- Purpose: takes torque from a steel hexagon bar, 12 mm across flats, into the cheek of a robot's printed shoulder yoke.
- The cheek is a flat ABS wall, 8 mm thick, square to the bar. Its window for this part can be cut to any shape.
- On the inner side, the part is pressed against the end of a worm wheel's hub, 20 mm across. On the outer side, a round cap of 46 mm presses on it and has to hide it.
- Both faces should lie level with the cheek's.
- Each yoke has two cheeks, which share 20.6 N m at peak.
- Keep the ABS well under 40 MPa.
- No play is allowed between part and cheek.
- Indoors; 240 a year.

Put straight into the plastic, the 12 mm hexagon would press its flats with roughly 54 MPa at 10.3 N m, and the cheek would yield. A steel plate spreads the load.

It is a square of 30 mm with corners of 4 mm radius. The straight part of each side is 22 mm long and 8 mm deep, and at 10.3 N m the pressure at its ends is about 8 MPa. The rounded corners reach 19.6 mm from the centre, so the 46 mm cap covers them.

The plate is 8 mm thick, like the cheek, so wheel and cap clamp it on both faces. Glue round its edge fills the window's clearance and takes out the play.

A square in flat S235 is a laser job. The laser leaves a pilot hole, and a broach brings the hexagon to 12.12 mm, so that bar stock goes in as it comes. Zinc plating finishes it.

CAD program (build123d, mm):

```python
"""Large drive plate."""

from collections import namedtuple
from functools import cache
from build123d import *

ADD = Mode.ADD
CUT = Mode.SUBTRACT
Z = Vector(0, 0, 1)
Motor = namedtuple("Motor", "piece rated peak rpm")  # N m at the servo's output
SHOULDER_MOTOR = Motor("Bus servo", 1.2, 2.45, 100)
HUB_HALF = 24.5
Stage = namedtuple("Stage", "name motor module worm_d centres thread seat near far shim face hub hub_end bearing hexagon plate_t")
SHOULDER_STAGE = Stage("Large", SHOULDER_MOTOR, 1.5, 17, 23.5, 10, 11, "71800", "71800", (14, 20), 12, 11, HUB_HALF, "6804", 12, 8)
HEX_PLAY = 0.12  # a broached hexagon takes drawn bar as it comes; the screws in the bar's ends clamp the play out
ROLL_PLATE = 30
PLATE_CORNER = 4


def slab(size, z0, z1, radius, mode=ADD, at=(0, 0)):
    with BuildSketch(Plane.XY.offset(z0)) as section:
        with Locations(at):
            RectangleRounded(*size[:2], radius)
    extrude(section.sketch, z1 - z0, dir=Z, mode=mode)


def hexagon(flats, z0, z1, mode=ADD):
    with BuildSketch(Plane.XY.offset(z0)) as section:
        RegularPolygon(flats / 2, 6, major_radius=False)
    extrude(section.sketch, z1 - z0, dir=Z, mode=mode)


@cache
def make_drive_plate():
    """Bonded into a cheek of the yoke, and clamped against the roll wheel's hub by the shoulder cap."""
    with BuildPart() as plate:
        slab((ROLL_PLATE, ROLL_PLATE), 0, SHOULDER_STAGE.plate_t, PLATE_CORNER)
        hexagon(SHOULDER_STAGE.hexagon + HEX_PLAY, 0, SHOULDER_STAGE.plate_t, CUT)
    return plate.part


result = make_drive_plate()
```
